This piece ends a drone's arm: it carries the motor, houses the speed controller and sits on the arm tube. Origin where the motor's axis meets the tube's; x outboard, z up.

- Tube: 30 mm, ends at x = -42, with a 3.1 mm locating hole underneath at x = -70.
- Cap over the tube, from z = 0.6 up: 3.4 mm holes at x = -76 and -64, y = ±20.7.
- Motor: 75 mm base at z = 4, M3 threads 4.5 mm deep, four on a 58 mm circle at 45 degrees.
- Drop rod's flange at z = -18: 3.4 mm holes at y = ±12.5.
- Controller: 45 mm across, 15.4 high, sheds its heat here. Leads come through the tube.
- Lamp under the tube, its lead at x = -40.3.

Thrust 117 N, torque 3.2 N m. Spray and rinsing. 1,600 a year.

One piece has to be housing, heat sink, motor seat and half a tube clamp. At 1,600 a year a die casting in A380 pays, and only the rim, holes and threads need machining.

The drum is 75 mm across, with walls of 2.4 to 2.9 mm and a 2.5 mm floor. Its room is 19.5 mm high, so the controller stands on the floor and passes its heat straight into metal. Draft is 1.5 degrees outside and 2.5 on the core.

The motor's screws come from below, up hollow columns, and clamp through a 6 mm roof; M3 x 10 then fills 4 mm of the motor's thread. Two bosses give the rod's screws 7.5 mm of thread.

The saddle holds 44 mm of tube. At the tube's end thrust gives 117 x 42 = 4.9 N m, about 16 MPa in the half shell. Between the ears it swells from 35 to 39 mm, where the cap's screws pull. A thread underneath takes the locating screw, and a 2.5 mm hole drains the floor.

CAD program (FreeCAD, mm):

```python
"""Pod."""

import math

import FreeCAD as App
import Part
from FreeCAD import Vector

CLEAR = {2.5: 2.9, 3: 3.4, 4: 4.5, 5: 5.5, 6: 6.4}  # clearance holes
TUBE_D = 30
KEY_SEAT = 19
POD_D, POD_TOP, POD_BOTTOM, POD_WALL, POD_EDGE_R = 75, 4, -18, 2.5, 3
POD_DRAFT, CORE_DRAFT, CAST_FILLET = 1.5, 2.5, 0.8
SADDLE_X, SADDLE_SEAT_X, SADDLE_D, WIRE_WAY_D = -86, -42, 35, 25
EAR_X, EAR_L, EAR_W, EAR_T, EAR_R = -70, 22, 49, 7, 4
EAR_SCREWS = [(EAR_X + x, y) for x in (-6, 6) for y in (-20.7, 20.7)]  # tightened to 0.8 N m
BAND_D, BAND_X, BAND_RUN_OUT_X = 39, (-83, -57), -53  # saddle and cap swell to this between their ears
LAMP_HOLE_D = 2.5
LAMP_HOLE_X = -40.3
MOTOR_SCREW_R, COLUMN_D, COLUMN_HOLE_D, COLUMN_ROOF = 29, 11.5, 7.2, 6
FLANGE_SCREW_Y, FLANGE_BOSS_D, FLANGE_BOSS_TOP = 12.5, 7, -10.5
POD_DRAIN_D, POD_DRAIN_AT = 2.5, (27, 0)


def sin(degrees):
    return math.sin(math.radians(degrees))


def cos(degrees):
    return math.cos(math.radians(degrees))


def tan(degrees):
    return math.tan(math.radians(degrees))


def polar(radius, degrees, across=0):
    return (radius * cos(degrees) - across * sin(degrees), radius * sin(degrees) + across * cos(degrees))


MOTOR_SCREWS = [polar(MOTOR_SCREW_R, a) for a in (45, 135, 225, 315)]


def outline(points):
    return Part.Face(Part.makePolygon(points + points[:1]))


def turned(profile):
    """Revolves points (radius, z) about Z."""
    return outline([Vector(r, 0, z) for r, z in profile]).revolve(Vector(0, 0, 0), Vector(0, 0, 1), 360)


def half_turned(profile):
    """Revolves points (x, radius) about X, through the half turn below z = 0."""
    return outline([Vector(x, -r, 0) for x, r in profile]).revolve(Vector(0, 0, 0), Vector(1, 0, 0), 180)


def half_round(d, start, end):
    """Half a cylinder along x, below z = 0."""
    return half_turned([(start, 0), (start, d / 2), (end, d / 2), (end, 0)])


def fillet_bottom(shape, z, radius):
    return shape.makeFillet(radius, [e for e in shape.Edges if abs(e.CenterOfMass.z - z) < 0.01])


def middle(edge):
    return edge.valueAt((edge.FirstParameter + edge.LastParameter) / 2)


def creases(part):
    """The edges where two faces meet at an inside corner."""
    inside = []
    for edge in part.Edges:
        faces = part.ancestorsOfType(edge, Part.Face)
        if len(faces) != 2:
            continue
        at = middle(edge)
        a, b = [face.normalAt(*face.Surface.parameter(at)) for face in faces]
        if a.dot(b) < 0.95 and part.isInside(at + (a - b).normalize() * 0.05, 1e-6, True):
            inside.append(edge)
    return inside


def clamp_shell(end):
    """The outside of the lower half of the tube clamp."""
    r = SADDLE_D / 2
    shell = half_turned([(SADDLE_X, 0), (SADDLE_X, r), (BAND_X[0], BAND_D / 2), (BAND_X[1], BAND_D / 2), (BAND_RUN_OUT_X, r), (end, r), (end, 0)])
    # a flat for the locating screw's head
    shell = shell.cut(Part.makeBox(end - SADDLE_X + 2, 60, 5, Vector(SADDLE_X - 1, -30, -KEY_SEAT - 5)))
    # draft on the end where the tube comes in
    saddle_end = Part.makeBox(5, 60, 35, Vector(SADDLE_X - 5, -30, -30))
    saddle_end.rotate(Vector(SADDLE_X, 0, 0), Vector(0, 1, 0), -POD_DRAFT)
    return shell.cut(saddle_end)


def ear_outline(z, inset):
    """A rounded rectangle around both ears."""
    r = EAR_R - inset
    x, y = EAR_L / 2 - EAR_R, EAR_W / 2 - EAR_R
    corners = []
    for i, (cx, cy) in enumerate([(x, y), (-x, y), (-x, -y), (x, -y)]):
        centre = Vector(EAR_X + cx, cy, z)
        corners.append([centre + Vector(*polar(r, 90 * i + a), 0) for a in (0, 45, 90)])
    edges = []
    for i, corner in enumerate(corners):
        edges.append(Part.Arc(*corner).toShape())
        edges.append(Part.LineSegment(corner[2], corners[(i + 1) % 4][0]).toShape())
    return Part.Wire(edges)


def column_outline(angle, z, r):
    """A motor screw column, round towards the middle and running out through the wall."""
    out = MOTOR_SCREW_R + 10
    points = [(out, -r), (MOTOR_SCREW_R, -r), (MOTOR_SCREW_R - r, 0), (MOTOR_SCREW_R, r), (out, r)]
    a, b, c, d, e = [Vector(*polar(along, angle, across), z) for along, across in points]
    return Part.Wire([
        Part.LineSegment(a, b).toShape(),
        Part.Arc(b, c, d).toShape(),
        Part.LineSegment(d, e).toShape(),
        Part.LineSegment(e, a).toShape(),
    ])


def pod_casting():
    """The drum that holds the speed controller and carries the motor, with the lower half of the tube clamp."""
    r, top, floor = POD_D / 2, POD_TOP, POD_BOTTOM + POD_WALL

    room = turned([(0, floor), (r - POD_WALL - (top - floor) * tan(CORE_DRAFT), floor), (r - POD_WALL, top), (0, top)])
    room = fillet_bottom(room, floor, 1.5)
    height = top - floor + 1
    for angle in (45, 135, 225, 315):
        room = room.cut(Part.makeLoft([
            column_outline(angle, floor, COLUMN_D / 2),
            column_outline(angle, floor + height, COLUMN_D / 2 - height * tan(CORE_DRAFT)),
        ], True, True))
    for y in (-FLANGE_SCREW_Y, FLANGE_SCREW_Y):
        room = room.cut(Part.makeCone(FLANGE_BOSS_D / 2 + 0.4, FLANGE_BOSS_D / 2, FLANGE_BOSS_TOP - floor, Vector(0, y, floor)))

    drum = turned([(0, POD_BOTTOM), (r + POD_BOTTOM * tan(POD_DRAFT), POD_BOTTOM), (r, 0), (r - top * tan(POD_DRAFT), top), (0, top)])
    drum = fillet_bottom(drum, POD_BOTTOM, POD_EDGE_R)
    ears = Part.makeLoft([ear_outline(0, 0), ear_outline(-EAR_T, EAR_T * tan(POD_DRAFT))], True, True)
    pod = drum.fuse(clamp_shell(-r + 10)).removeSplitter()
    pod = pod.fuse(ears).removeSplitter()

    pod = pod.cut(room)
    pod = pod.cut(half_round(TUBE_D, SADDLE_X - 1, SADDLE_SEAT_X))
    pod = pod.cut(half_round(WIRE_WAY_D, SADDLE_X, -r + 10))
    way = [(-WIRE_WAY_D / 2, 0), (WIRE_WAY_D / 2, 0), (WIRE_WAY_D / 2 + 0.5, 2 * POD_TOP), (-WIRE_WAY_D / 2 - 0.5, 2 * POD_TOP)]
    pod = pod.cut(outline([Vector(SADDLE_SEAT_X, y, z) for y, z in way]).extrude(Vector(15, 0, 0)))
    depth = POD_TOP - COLUMN_ROOF - POD_BOTTOM
    for x, y in MOTOR_SCREWS:
        pod = pod.cut(Part.makeCone(COLUMN_HOLE_D / 2, COLUMN_HOLE_D / 2 - depth * tan(2), depth, Vector(x, y, POD_BOTTOM)))
    pod = pod.removeSplitter().Solids[0]

    def is_seat(edge):
        at = middle(edge)
        return abs(at.x - SADDLE_SEAT_X) < 0.1 or abs(at.z) < 0.1 or (edge.isClosed() and at.z > FLANGE_BOSS_TOP)

    return pod.makeFillet(CAST_FILLET, [e for e in creases(pod) if not is_seat(e)])


pod = pod_casting()
holes = [(at, CLEAR[3]) for at in MOTOR_SCREWS]
holes += [(at, 3) for at in EAR_SCREWS + [(EAR_X, 0), (0, -FLANGE_SCREW_Y), (0, FLANGE_SCREW_Y)]]
holes += [(POD_DRAIN_AT, POD_DRAIN_D), ((LAMP_HOLE_X, 0), LAMP_HOLE_D)]
for (x, y), d in holes:
    pod = pod.cut(Part.makeCylinder(d / 2, 30, Vector(x, y, -22)))

result = pod
Part.show(result)
```
